- Holds an operator's console out from the end wall of a cutting table, and leads its cables back.
- Datum: the point where the arm's centreline meets that of an upright post under the console. The post has a 100 mm square outline and is joined at a 45 degree mitre.
- The arm runs level for 1,067 mm to a welded flange. The flange's face is turned by 37 degrees from square to the arm, so that the arm's left side, seen from the post, is the shorter.
- Load: 1.7 kN down at the post, console and a leaning operator together.
- Two cable bundles, 28 and 24 mm thick, come down inside the post and must leave downward before the flange, through a rubber-lined opening.
- Indoors, with dust and the odd knock.
- One per table, 40 a year.

Cables inside and a load outside call for a closed tube. I saw it from 100 x 100 x 5 mm square tube in S235, the post's outline, so that the mitre closes all round. One end is cut at 45 degrees, the other to the flange's 37.

The cable outlet is a slot of 200 x 66 mm in the underside, its middle 400 mm from the flange. Both bundles fit side by side with the lining in, and the length lets them leave at a slant. It is milled before welding, while the tube still lies flat.

The slot is also the weakest section. Where it last has its full width, 734 mm from the post, 1.7 kN makes 1.25 kN m on about 30,600 mm³, or 41 MPa; the full tube at the flange sees 33 MPa. Underneath, the slot's edges are pressed together rather than pulled apart. The finished weldment is painted.

The part in build123d (millimetres):

```python
"""Console arm."""

import math
from build123d import *

X, Y, Z = Vector(1, 0, 0), Vector(0, 1, 0), Vector(0, 0, 1)
CUT = Mode.SUBTRACT


def frame(origin, z, x=None):
    """A place whose z axis points along z."""
    return Location(Plane(origin, x_dir=x or (Y if abs(z.X) > 0.9 else X), z_dir=z))


def polar(radius, degrees):
    return radius * math.cos(math.radians(degrees)), radius * math.sin(math.radians(degrees))


BASE_L = 3860
PLATE = 12
RIM_W = 40
END_X = BASE_L / 2
FRONT_X = RIM_W - PLATE - END_X  # the outer face of the table's end wall
CONSOLE_TURN = -37
CONSOLE = Pos(-2769, 1352, 670) * Rot(0, 0, CONSOLE_TURN)
POST = 100
POST_WALL = 5
POST_R = 8
ROOT_FLANGE_T = 15
CONSOLE_ARM_L = (FRONT_X - ROOT_FLANGE_T - CONSOLE.position.X) / polar(1, CONSOLE_TURN)[0]
ARM_OUTLET, OUTLET_SIZE = frame((CONSOLE_ARM_L - 400, 0, -POST / 2), -Z), (200, 66)  # the cables drop out of the arm's underside


def slot(at, length, width, z0, z1, mode=CUT):
    for place in at:
        with BuildSketch(Plane(place).offset(z0)) as sketch:
            SlotOverall(length, width)
        extrude(sketch.sketch, z1 - z0, mode=mode)


def post_section():
    with BuildSketch() as sketch:
        RectangleRounded(POST, POST, POST_R)
        RectangleRounded(POST - 2 * POST_WALL, POST - 2 * POST_WALL, POST_R - POST_WALL, mode=CUT)
    return sketch.sketch


with BuildPart() as part:
    extrude(Plane.YZ.offset(-POST) * post_section(), CONSOLE_ARM_L + 2 * POST)
    split(bisect_by=Plane((0, 0, 0), z_dir=(1, 0, -1)))
    split(bisect_by=Plane((CONSOLE_ARM_L, 0, 0), z_dir=polar(-1, -CONSOLE_TURN)))
    slot([ARM_OUTLET], *OUTLET_SIZE, -POST_WALL, 0)

result = part.part
```
